A drone's two 52 V bus bars need a tub that keeps out spray, fingers and tools. A flat lid with a 2 mm foam gasket, squeezed to 1.4 mm, closes it from above.

- Datum: the centre of the tray it stands on. Room: 300 mm across, 160 mm fore and aft, 75 mm high; below 23 mm, only 142 mm fore and aft.
- Inside: an insulating block, 172 x 72 mm, with fuses and cables up to 46 mm above the tray. Its two M4 screws come up through the tray at 78 mm to each side.
- Leads leave squarely at the left and right ends. Offsets are fore and aft, heights from the tray. Each end: eight of 6 mm at ±22 and ±39, heights 18 and 27. Left also: four of 12 mm at ±52, heights 24 and 39; on centre 7 mm at 31 and 4 mm at 42. Right also: 5 mm on centre at 31.
- Rubber seals are glued over the lead holes outside.
- IP55. 150 a year.

Twenty-three lead holes in two opposite walls would need slides in a mould, for only 150 parts a year. Printed in PA12 powder they cost nothing extra, and the nylon insulates.

The tub is 212 x 128 x 50 mm with walls and floor of 2 mm. That clears the 46 mm contents and fits between the tray's 142 mm limits. Each lead hole is 1 mm larger than its lead; the glued rubber does the sealing.

Six lid screws stand outside the gasket, on bosses along the long sides, so none of their holes leads inside. The bosses start 40 mm up, above the narrow part of the room. Each ends in a small post 1.4 mm higher than the rim. The lid stops on these posts, so the foam is squeezed to 1.4 mm.

Two 4.5 mm holes in the floor pass the block's screws. These do lead inside: left unsealed, they would let water past the screws, both under the block and up its threads, which go right through, and the tub would miss IP55. So before the block is screwed down, a 3 mm bead of neutral-cure silicone goes round each hole, between floor and block, and some on the screws' threads. Whenever the block has been off, both need fresh silicone.

The model, in CadQuery:

```python
"""Power case. Keeps spray, fingers and tools off the bus bars"""

import math
import cadquery as cq

FRONT, REAR, LEFT, RIGHT = -1, 1, 1, -1
ARM_LUGS, ARM_LANES, ARM_LEAD = {FRONT: (39, 35, 39), REAR: (65, 0, 22)}, (18, 27), 6  # place, turn and lane of a lug; heights of its two leads
PACK_LUGS = {FRONT: (13, 24), REAR: (-13, 39)}
PACK_LANE = 52
PACK_LEAD = 12
FUSE_LANES = {"Avionics fuse": (RIGHT, 31, 5), "Pilot fuse": (LEFT, 42, 4), "Kit fuse": (LEFT, 31, 7)}  # wall, height and lead
POWER_CASE = (212, 128, 50)
POWER_EARS = [(u, v) for u in (-92, 0, 92) for v in (-69, 69)]
CASE_WALL = 2
FOAM_GAP = 1.4
CLEAR = {2: 2.4, 3: 3.4, 4: 4.5, 5: 5.5, 6: 6.6, 8: 8.2}


def power_lanes(side):
    lanes = [(pole * y, z, ARM_LEAD) for _, _, y in ARM_LUGS.values() for z in ARM_LANES for pole in (1, -1)]
    lanes += [(0, z, d) for wall, z, d in FUSE_LANES.values() if wall == side]
    return lanes + [(pole * PACK_LANE, z, PACK_LEAD) for _, z in PACK_LUGS.values() for pole in (1, -1) if side == LEFT]


floor = [(x, 0) for x in (-78, 78)]  # sealed with silicone, under the block and on the screws' threads

long, wide, high = POWER_CASE
case = cq.Workplane("XY").rect(long, wide).extrude(high).edges("|Z").fillet(3)

ears = (
    cq.Workplane("XY", origin=(0, 0, high - 10))
    .pushPoints([(u, v - math.copysign(1.5, v)) for u, v in POWER_EARS])
    .rect(10, 10)
    .extrude(8)
    .edges("|Z")
    .fillet(3)
)
spacers = cq.Workplane("XY", origin=(0, 0, high - 2)).pushPoints(POWER_EARS).circle(6.6 / 2).extrude(2 + FOAM_GAP)
screws = cq.Workplane("XY", origin=(0, 0, high + FOAM_GAP)).pushPoints(POWER_EARS).circle(2.3 / 2).extrude(-9)
case = case.union(ears).union(spacers).cut(screws)

cavity = (
    cq.Workplane("XY", origin=(0, 0, CASE_WALL))
    .rect(long - 2 * CASE_WALL, wide - 2 * CASE_WALL)
    .extrude(high - CASE_WALL)
    .edges("|Z")
    .fillet(1)
)
case = case.cut(cavity)

for side in (LEFT, RIGHT):
    for u, z, d in power_lanes(side):
        lead = cq.Workplane("YZ", origin=(side * long / 2, side * u, z)).circle((d + 1) / 2).extrude(-side * CASE_WALL)
        case = case.cut(lead)

case = case.cut(cq.Workplane("XY").pushPoints(floor).circle(CLEAR[4] / 2).extrude(CASE_WALL))

result = case
```
